In a humanoid robot's leg, a motor in the thigh bends the knee through a crank and a lever, and this part ties the two together. Taking the crank's pin as datum, the lever's pin is parallel to it and 180 mm below; the pins measure 25 and 22 mm, and carry lined bushes 28 and 25 mm in outside diameter, both 12 mm long, that belong in this part. It works in a slot 13 mm wide and sees up to 26 kN, pulling or pushing. With the knee fully bent, a 25 mm axle crosses the slot 40 mm above the lower pin, its axis 22.3 mm to one side of the line between the pins. Yearly need: 40.

A straight bar with two eyes carries the force without bending. It is milled from 42CrMo4 plate, 12.5 mm thick, which leaves 0.25 mm on each side in the slot.

The eyes are the weakest place. With 5 mm of wall round each bush, 26,000 / (2 × 5 × 12.5) = 208 MPa. Aluminium would bear that once, but not at every hard step with a bush pressed in, hence the steel.

Between the eyes the bar is 15 mm deep: 26,000 / (15 × 12.5) = 139 MPa. The axle sets that depth, since at full bend 22.3 − 12.5 − 7.5 leaves 2.3 mm beside it. In compression Euler's formula would give 156 kN, but that is 832 MPa, and 42CrMo4, quenched and tempered, yields at about 750 MPa. By Johnson's formula, which suits so short a bar, it would buckle at about 110 kN, still four times the load. Hollows of 40 mm radius lead from bar to eyes without a notch, and each bore has a 0.5 mm lead-in on one face for pressing in its bush.

CAD program (FreeCAD, mm):

```python
"""Knee link."""

import math
import FreeCAD as App
import Part
from FreeCAD import Vector

THIGH_LENGTH = 372
LEAD_IN = 0.5
DOWN = Vector(0, 0, -1)


def bore(d, z0, z1, x=0, y=0):
    return Part.makeCylinder(d / 2, abs(z1 - z0), Vector(x, y, min(z0, z1)))


def lead_in(d, mouth, way, size=LEAD_IN):
    """The cone that chamfers the mouth of a bore; way points into the bore."""
    return Part.makeCone(d / 2 + size, d / 2 - size, 2 * size, mouth, way)


def touch(circle, way):
    """The point where a belt running in the direction way touches a circle."""
    x, y, r = circle
    return Vector(x + r * math.sin(way), y - r * math.cos(way), 0)


def belt(circles):
    """The outline of a belt laid anticlockwise round circles (x, y, r): r is negative where it runs in a hollow, 0 at a sharp corner."""
    following = [*circles[1:], circles[0]]
    ways = []
    for (x0, y0, r0), (x1, y1, r1) in zip(circles, following):
        ways.append(math.atan2(y1 - y0, x1 - x0) - math.asin((r1 - r0) / math.hypot(x1 - x0, y1 - y0)))
    edges = []
    for c0, c1, way, next_way in zip(circles, following, ways, [*ways[1:], ways[0]]):
        start, end, onward = touch(c0, way), touch(c1, way), touch(c1, next_way)
        edges.append(Part.LineSegment(start, end).toShape())
        if (onward - end).Length > 1e-6:
            turn = (next_way - way) % (2 * math.pi)
            if c1[2] < 0:
                turn -= 2 * math.pi
            edges.append(Part.Arc(end, touch(c1, way + turn / 2), onward).toShape())
    return Part.Face(Part.Wire(edges))


def both(half):
    """The corners or circles of the +x half, followed by their mirror images."""
    return [*half, *[(-x, *rest) for x, *rest in reversed(half) if x]]


KNEE_MOTOR_DOWN = 192
LINK_T = 12.5
LINK_DEEP = 15
EYE_WALL = 5
PIN_D = 22
CRANK_PIN_D = 25
LINK_BUSH_WALL = 1.5
LINK_LENGTH = THIGH_LENGTH - KNEE_MOTOR_DOWN
LINK_EYES = ((0, CRANK_PIN_D + 2 * LINK_BUSH_WALL), (-LINK_LENGTH, PIN_D + 2 * LINK_BUSH_WALL))  # place and bore

waist, (upper, lower) = LINK_DEEP / 2 + 40, ((0, y, d / 2 + EYE_WALL) for y, d in LINK_EYES)
outline = belt(both([lower, (waist, 34 - LINK_LENGTH, -40), (waist, -36, -40), upper]))
link = outline.extrude(Vector(0, 0, LINK_T))
for y, d in LINK_EYES:
    link = link.cut(bore(d, 0, LINK_T, y=y))
    link = link.cut(lead_in(d, Vector(0, y, LINK_T), DOWN))

result = link
Part.show(result)
```
